- Hides the axle nut in the middle of a mower's rear wheel and keeps clippings off it.
- Measured inward from the end of the wheel's collar, on the wheel's axis:
  - collar: 35 mm outside, 28 mm bore narrowing to 27.6 mm at the bottom;
  - shaft end: 1.5 mm in;
  - web: 4 mm thick, its back face 17 mm in;
  - two opposite slots through the web, 4.6 mm wide, from 10.8 to 13.7 mm radius.
- The collar's end has a notch, 6 mm wide and 2 mm deep, for a screwdriver.
- It goes on by hand and comes off whole whenever the wheel is serviced.
- It may stand out by 4 mm at most.
- Mud, hosing, sun, knocks against kerbs. Two per mower: 40,000 a year.

The cap must snap in and come off again unbroken, so I mould it in polypropylene, which bends often without cracking. The grade must be UV-stabilised, because plain polypropylene turns brittle in the sun. The cover is a disc of 35 mm, 2.5 mm thick with a sloped edge. A short ring under it centres it in the collar.

Two legs reach through the slots and catch behind the web, 17 mm down. Each is 3.7 mm wide at its tip and about 2 mm thick. The barb stands 0.6 mm past the slot's edge. Over the 14 mm below the ring, that bends the leg to a strain of 1.5 × 2.2 × 0.6 / 14² = 1 %, which is easy for polypropylene.

The barb's holding face slopes at 65° to the axis. A square face would lock for good; this one slips inward when a screwdriver lifts the edge at the notch. The barbs are undercuts, so the mould has a slide for each.

CAD program (build123d, mm):

```python
"""Wheel cap. z = 0 is its shoulder. Two legs catch behind the wheel's web; their barbs slope at 65 degrees to the axis, and let go when the cap is prised."""

import math
from build123d import *

DRAFT = 1
WHEEL_WIDTH = 51
WEB_Z = 36
CAP_LEG = dict(radius=13.6, thick=2, width=4, barb=0.6)


def lean(length, degrees=DRAFT):
    return abs(length) * math.tan(math.radians(degrees))


def inset(corners, by, same_radii=False):
    """An anticlockwise outline moved inward, by one distance or by one for each side."""
    n = len(corners)
    by = by if isinstance(by, list) else [by] * n
    ways = [Vector(corners[(k + 1) % n][0] - p[0], corners[(k + 1) % n][1] - p[1]).normalized() for k, p in enumerate(corners)]
    moved = []
    for k, (x, y, r) in enumerate(corners):
        a, b = ways[k - 1], ways[k]
        turn = a.cross(b).Z
        shift = (b * by[k - 1] - a * by[k]) / turn
        if r and not same_radii:
            r = max(r - math.copysign(1, turn) * (by[k - 1] + by[k]) / 2, 0.5)
        moved.append((x + shift.X, y + shift.Y, r))
    return moved


def outline(corners, z=0):
    """A closed wire of lines and corner arcs."""
    points, bends = [Vector(x, y, z) for x, y, _ in corners], []
    for k, p in enumerate(points):
        a, b, r = (points[k - 1] - p).normalized(), (points[(k + 1) % len(points)] - p).normalized(), corners[k][2]
        half = math.radians(a.get_angle(b)) / 2
        bends.append((p + a * (r / math.tan(half)), p + (a + b).normalized() * (r / math.sin(half) - r), p + b * (r / math.tan(half))) if r else (p,))
    edges = []
    for k, bend in enumerate(bends):
        if len(bend) == 3:
            edges.append(Edge.make_three_point_arc(*bend))
        edges.append(Edge.make_line(bend[-1], bends[(k + 1) % len(bends)][0]))
    return Wire(edges)


def tiers(*rows, ruled=True):
    """A loft through level outlines (z, corners)."""
    return Solid.make_loft([outline(corners, z) for z, corners in rows], ruled)


def prism(corners, z0, z1, draft=0):
    """The outline holds at z0 and leans in toward z1."""
    if draft:
        return tiers((z0, corners), (z1, inset(corners, math.copysign(lean(z1 - z0, abs(draft)), draft))))
    return Solid.extrude(Face(outline(corners, z0)), (0, 0, z1 - z0))


def rib(a, b, root, tip, thick, draft=0.6):
    """A drafted rib from a to b, thick at its tip."""
    way = Vector(b[0] - a[0], b[1] - a[1])
    side = Vector(-way.Y, way.X).normalized() * (thick / 2)
    corners = [(p[0] + s * side.X, p[1] + s * side.Y, 0) for p, s in ((a, -1), (b, -1), (b, 1), (a, 1))]
    return prism(corners, tip, root, -draft)


def turned(profile, x=0, y=0):
    """A profile (r, z) or (r, z, corner radius) revolved about an upright axis."""
    face = Face(Plane.XZ * outline([(*p, 0)[:3] for p in profile]))
    return Solid.revolve(face, 360, Axis.Z).moved(Location((x, y, 0)))


def meet(a, b):
    return Part(a.intersect(b).solids())


CAP_CATCH_Z = WEB_Z - 4 - (WHEEL_WIDTH - 2)

r, thick, width, barb = CAP_LEG.values()
catch = CAP_CATCH_Z
leg = [(r - thick - 0.2, 0), (r - thick, catch - 4), (r - 0.5, catch - 4), (r + barb + 0.1, catch - 1.3), (r + barb + 0.1, catch - lean(barb + 0.1, 25)), (r, catch), (r, 0)]
with BuildPart() as cap:
    add(turned([(0, 0), (r - thick - 0.2, 0), (r - thick - 0.17, -3), (r, -3), (r, 0), (17.5, 0), (17.48, 1), (16, 2.5), (0, 2.5)]))
    add(meet(turned(leg), rib((0, -20), (0, 20), 0, catch - 4.5, width - 0.3)))

result = cap.part
```
